This gear wheel has to turn round a fixed tower that stands up through its middle. Heights are from the deck's face, in mm.

The tower tapers from 6.6 across at the deck to 6.1 at 3, and is at most 4.1 from there up to 4.5. A steel pinion rides on a fixed shaft above it and carries your wheel: 12 teeth, module 0.4, shift +0.45, thinned by 0.03 for backlash, turned down to a 5.1 stub that occupies 4.6 to 6.0. Its full teeth start at 6.0.

The driver has 9 teeth, module 0.3, 20 degrees, shift +0.42, at 1.7 to 3.6, with its axis 9.2 away. The reduction is 52:9. At stall that mesh carries 27 N, before friction. Another wheel passes underneath with its top at 1.7, and on the driver's axis a second pinion, 5.92 across, starts at 3.7. Gears float about 0.1, so keep clear of both. Greased, 20,000 a year.

The teeth have to sit low, at the driver, while the pinion that holds the wheel sits above the tower. That makes the wheel a drum with a rim at its foot.

The rim spans 2.1 to 3.3 mm, with 0.4 mm to the wheel below and to the pinion above. It has 52 teeth of module 0.3, and a shift of -0.25 suits the 9.2 mm centres. At 27 N, 27 / (1.2 x 0.3) is 75 MPa before the form factor, modest for 7075-T6.

The drum is 9.5 mm outside and 7.5 mm inside, so it clears the tower by 0.6 mm and keeps a 1 mm wall. Its web is 1.4 mm thick, as long as the stub, with a hole broached to the stub's teeth.

Drum, rim and hole are turned in one holding, so that they run true; hollowing, broaching, hobbing and 3 µm of nickel follow.

The part in FreeCAD (millimetres):

```python
"""Second wheel. Its z = 0 is the rim's underside, 2.1 above the deck's face; GEAR1_Z, GEAR2_Z and DRUM_TOP_Z count from that face."""

from math import acos, cos, degrees, pi, radians, sin, tan

import FreeCAD as App
import Part
from FreeCAD import Vector


class Teeth:
    """Involute teeth, as a hob cuts them."""

    def __init__(self, module, count, shift, tip_d, backlash=0):
        self.module = module
        self.count = count
        self.shift = shift
        self.tip_d = tip_d
        self.backlash = backlash

    @property
    def pitch_d(self):
        return self.module * self.count

    @property
    def root_d(self):
        return self.pitch_d - 2 * self.module * (1.25 - self.shift)

    def half_tooth(self, d):
        """Half of the angle, in degrees, that a tooth fills at diameter d."""
        rack = radians(PRESSURE_ANGLE)
        flank = acos(min(1, self.pitch_d * cos(rack) / d))
        at_pitch = (pi / 2 + 2 * self.shift * tan(rack) - self.backlash / self.module) / self.count
        return degrees(at_pitch + tan(rack) - rack - tan(flank) + flank)


PRESSURE_ANGLE, FINE_BACKLASH, BACKLASH = 20, 0.04, 0.03
WHEEL2_TEETH = Teeth(0.3, 52, -0.25, 16.05, FINE_BACKLASH)
PINION_TEETH = Teeth(0.4, 12, 0.45, 5.92, BACKLASH)
PASS_GAP = 0.4  # between wheels that overlap: more than both can float on their shafts
STUB_PRESS, STUB_PLAY = 0.02, 0.02  # a pinion's stub is tight on its tips and just free on flanks and roots
GEAR1_Z, WHEEL1_T = 1, 0.7
WHEEL2_T, DRUM_D, DRUM_BORE_D, DRUM_TOP_Z, DRUM_EDGE = 1.2, 9.5, 7.5, 6, 0.4
STUB_L = 1.4
STUB_D = 5.1
GEAR2_Z = GEAR1_Z + WHEEL1_T + PASS_GAP
DRUM_H = DRUM_TOP_Z - GEAR2_Z
ORIGIN, Z_AXIS = Vector(0, 0, 0), Vector(0, 0, 1)


def polar(d, angle, z):
    return Vector(d / 2 * cos(radians(angle)), d / 2 * sin(radians(angle)), z)


def tooth_gaps(z, teeth, height, narrower=0):
    """All gaps of a gear from height z up, as solids, with a tooth on +x."""
    root_d = teeth.root_d + narrower
    sizes = (root_d, (root_d + teeth.tip_d) / 2, teeth.tip_d + teeth.module / 10)
    half = [180 / teeth.count - teeth.half_tooth(d) - degrees(narrower / 2 / d) for d in sizes]
    left = [polar(d, a, z) for d, a in zip(sizes, half)]
    right = [polar(d, -a, z) for d, a in zip(sizes, half)]
    outline = Part.Wire([
        Part.Arc(*left).toShape(),
        Part.Arc(left[2], polar(sizes[-1], 0, z), right[2]).toShape(),
        Part.Arc(*right).toShape(),
        Part.Arc(right[0], polar(root_d, 0, z), left[0]).toShape(),
    ])
    gap = Part.Face(outline).extrude(Vector(0, 0, height))
    return [gap.rotated(ORIGIN, Z_AXIS, (i + 0.5) * 360 / teeth.count) for i in range(teeth.count)]


def stub_hole(z, teeth, stub_d, depth):
    """The hole that takes a pinion's teeth, turned down to a stub."""
    stub_teeth = Teeth(teeth.module, teeth.count, teeth.shift, stub_d, teeth.backlash)
    hole = Part.makeCylinder((stub_d - STUB_PRESS) / 2, depth, Vector(0, 0, z))
    # The cylinder's seam goes into a gap, so that it splits no tooth
    hole = hole.rotated(ORIGIN, Z_AXIS, 180 / teeth.count)
    return hole.cut(tooth_gaps(z, stub_teeth, depth, STUB_PLAY))


def half_section(*points):
    """A half section from (diameter, height) points, to be revolved about z."""
    corners = [Vector(d / 2, 0, z) for d, z in points]
    return Part.Face(Part.makePolygon(corners + corners[:1]))


tip_d, web_z = WHEEL2_TEETH.tip_d, DRUM_H - STUB_L
wheel = half_section(
    (0, web_z), (DRUM_BORE_D, web_z), (DRUM_BORE_D, 0), (tip_d, 0), (tip_d, WHEEL2_T), (DRUM_D, WHEEL2_T),
    (DRUM_D, DRUM_H - DRUM_EDGE), (DRUM_D - 2 * DRUM_EDGE, DRUM_H), (0, DRUM_H)).revolve(ORIGIN, Z_AXIS, 360)
# The rim's seam goes into a gap too
wheel = wheel.rotated(ORIGIN, Z_AXIS, 180 / WHEEL2_TEETH.count)
wheel = wheel.cut(tooth_gaps(0, WHEEL2_TEETH, WHEEL2_T))
wheel = wheel.cut(stub_hole(web_z, PINION_TEETH, STUB_D, STUB_L))

result = wheel
Part.show(result)
```
